- Closes the outer side of a camera gimbal's pitch motor, where hands grip and grass brushes past.
- Origin: the pitch axis on the outer face of a 3 mm arm; distances run aft.
- Arm: 23 mm wide, half round about the axis, flat up to 26.5 mm aft.
- Inside: a round sensor board, 20.2 mm across with its insulator; its screw heads stand 3.6 mm off the arm. A harness 2.8 mm wide arrives through a 4 mm hole, 22 mm aft on the midline.
- Outside: a bright round cap, 19.5 mm across, is glued on over the axis by a spigot of 16.94 mm diameter and 1.2 mm length.
- Two M2 threads go through the arm, 22 mm aft and 7.6 mm either side. Screw heads should not stand proud.
- No load beyond handling. 300 a year, no moulds.

The cap and the sunk screws call for two levels, so I mill the cover from solid aluminium 6061-T6: first the pocket and outline from the open side, then the stepped outer face.

Round the axis it is 7 mm high with a 1.2 mm roof. A 17 mm hole takes the cap's spigot with 0.06 mm for glue, and the roof is as thick as the spigot is long. The 20.6 mm pocket clears the board, and an 8 mm channel leads aft over the harness hole.

Behind the cap the outer face steps up by 3 mm, with a curved edge 1 mm clear of the cap. The M2 heads sit in 4.4 mm recesses in this step, on the 7 mm level, and end 1 mm below the surface. Ten-millimetre screws then use the arm's full 3 mm of thread.

The length of 25.5 mm stays on the flat of the arm. A 0.4 mm chamfer marks the seam.

CAD program (build123d, mm):

```python
"""Pitch cover."""

import math
from build123d import *

CLEAR = {2: 2.2, 2.5: 2.7, 3: 3.2}
DRIVE_D = 23
LID_H = 7
LID_WALL = 1.2
LID_SCREW_Y = 7.6
LID_CHANNEL = 8
LID_SEAM = 0.4
PITCH_LID_L = 25.5
LID_BULGE = 3
LID_RECESS = 4.4
PITCH_CAP_D = 19.5
PITCH_CAP_SPIGOT = 17


def rounded(corners):
    """A face through the corners (x, y, radius)."""
    points = [Vector(x, y) for x, y, _ in corners]
    arcs = []
    for k, (point, corner) in enumerate(zip(points, corners)):
        back, on = (points[k - 1] - point).normalized(), (points[(k + 1) % len(points)] - point).normalized()
        half = math.radians(back.get_angle(on)) / 2
        run = corner[2] / math.tan(half)
        arcs.append((point + back * run, point + (back + on).normalized() * (corner[2] / math.sin(half) - corner[2]), point + on * run))
    with BuildSketch() as sketch:
        with BuildLine():
            for (start, middle, end), after in zip(arcs, [*arcs[1:], arcs[0]]):
                if (end - start).length > 1e-6:
                    ThreePointArc(start, middle, end)
                Line(end, after[0])
        make_face()
    return sketch.sketch


def stadium(radius, length):
    """Round about the origin, and cut square at x = length."""
    with BuildSketch() as sketch:
        Circle(radius)
        Rectangle(length, 2 * radius, align=(Align.MIN, Align.CENTER))
    return sketch.sketch


def lid_screws(length):
    return [(length - 3.5, s * LID_SCREW_Y) for s in (1, -1)]


def lid(length, high, open_end=False):
    """A cover over an axis board, open toward z = 0."""
    hub, channel_end = DRIVE_D / 2, length + LID_CHANNEL / 2 if open_end else length - LID_WALL
    with BuildPart() as cover:
        with BuildSketch():
            add(stadium(hub, length))
            fillet(vertices().group_by(Axis.X)[-1], 1)
        extrude(amount=high)
        chamfer(cover.edges().group_by(Axis.Z)[0], LID_SEAM)
        with BuildSketch():
            Circle(hub - LID_WALL)
            with Locations((channel_end, 0)):
                RectangleRounded(length, LID_CHANNEL, 2.5, align=(Align.MAX, Align.CENTER))
        extrude(amount=high - LID_WALL, mode=Mode.SUBTRACT)
        with Locations(*lid_screws(length)):
            Hole(CLEAR[2] / 2)
    return cover.part


with BuildPart() as cover:
    add(lid(PITCH_LID_L, LID_H))
    with BuildSketch(Plane.XY.offset(LID_H)):
        add(rounded([(5, -DRIVE_D / 2, 0), (PITCH_LID_L, -DRIVE_D / 2, 1), (PITCH_LID_L, DRIVE_D / 2, 1), (5, DRIVE_D / 2, 0)]))
        Circle(PITCH_CAP_D / 2 + 1, mode=Mode.SUBTRACT)
        with Locations(*lid_screws(PITCH_LID_L)):
            Circle(LID_RECESS / 2, mode=Mode.SUBTRACT)
    extrude(amount=LID_BULGE)
    Hole(PITCH_CAP_SPIGOT / 2)

result = cover.part
```
